- This part closes the open end of a robot arm's shoulder hub, so that wiping water and dirt stay away from the screws inside.
- Datum: the hub's end face, 68 mm across.
- The hub's bore is 61.4 mm, smooth, and 8 mm deep to a step. Its mouth widens to 62.5 mm over the first 1.5 mm.
- Vacuum hoses sweep past 8 mm outside the end face and must not touch.
- A fitter must get it off with a flat blade and push it back by hand, without disturbing the hub.
- No load but its own weight, on an arm that swings hard all day.
- Dry food hall, daily wiping with mild detergent.
- 300 a year.

With no load to carry, the cap only has to seal and stay put. An O-ring does both, so there are no screws to lose over food.

It is turned from acetal bar; at 300 a year a mould is not worth its price. The skirt is 61.15 mm across, a loose fit in the 61.4 mm bore, and 7 mm long, so it stops 1 mm short of the step. A groove with a 58 mm root takes a 58 x 2 ring. The gap there is (61.4 - 58) / 2 = 1.7 mm, which squeezes the 2 mm cord by 15%. Under the groove 1.9 mm of wall remains.

The disc covers the full 68 mm and stands out 2.5 mm, which leaves 5.5 mm to the hoses. Its rim is chamfered underneath so that a blade can lift it. Only the ring's friction holds the cap, so a worn ring must be replaced.

The model, in build123d:

```python
"""Hub cap. Held and sealed by an O-ring; a blade goes under the chamfered rim to lift it."""

from build123d import *

HUB_D = 68
HUB_BORE = 61.4
CAP_THICK, CAP_SKIRT, CAP_WALL, CAP_PLAY = 2.5, 7, 3.5, 0.25
CAP_RING = 58
CAP_GROOVE = 2.8
CAP_RING_Z = -3.6


def half(*points):
    """Half the section of a round piece, from (radius, z) corners."""
    with BuildSketch(Plane.XZ) as section:
        with BuildLine():
            Polyline(*points, close=True)
        make_face()
    return section.sketch


r, skirt, root = HUB_D / 2, (HUB_BORE - CAP_PLAY) / 2, CAP_RING / 2
near, far = CAP_RING_Z + CAP_GROOVE / 2, CAP_RING_Z - CAP_GROOVE / 2
with BuildPart() as cap:
    revolve(half((0, 0), (skirt - CAP_WALL, 0), (skirt - CAP_WALL, -CAP_SKIRT), (skirt - 0.6, -CAP_SKIRT), (skirt, 1 - CAP_SKIRT), (skirt, far), (root, far), (root, near),
                 (skirt, near), (skirt, 0), (r - 1.2, 0), (r, 0.6), (r, CAP_THICK - 1), (r - 1, CAP_THICK), (0, CAP_THICK)), Axis.Z)

result = cap.part
```
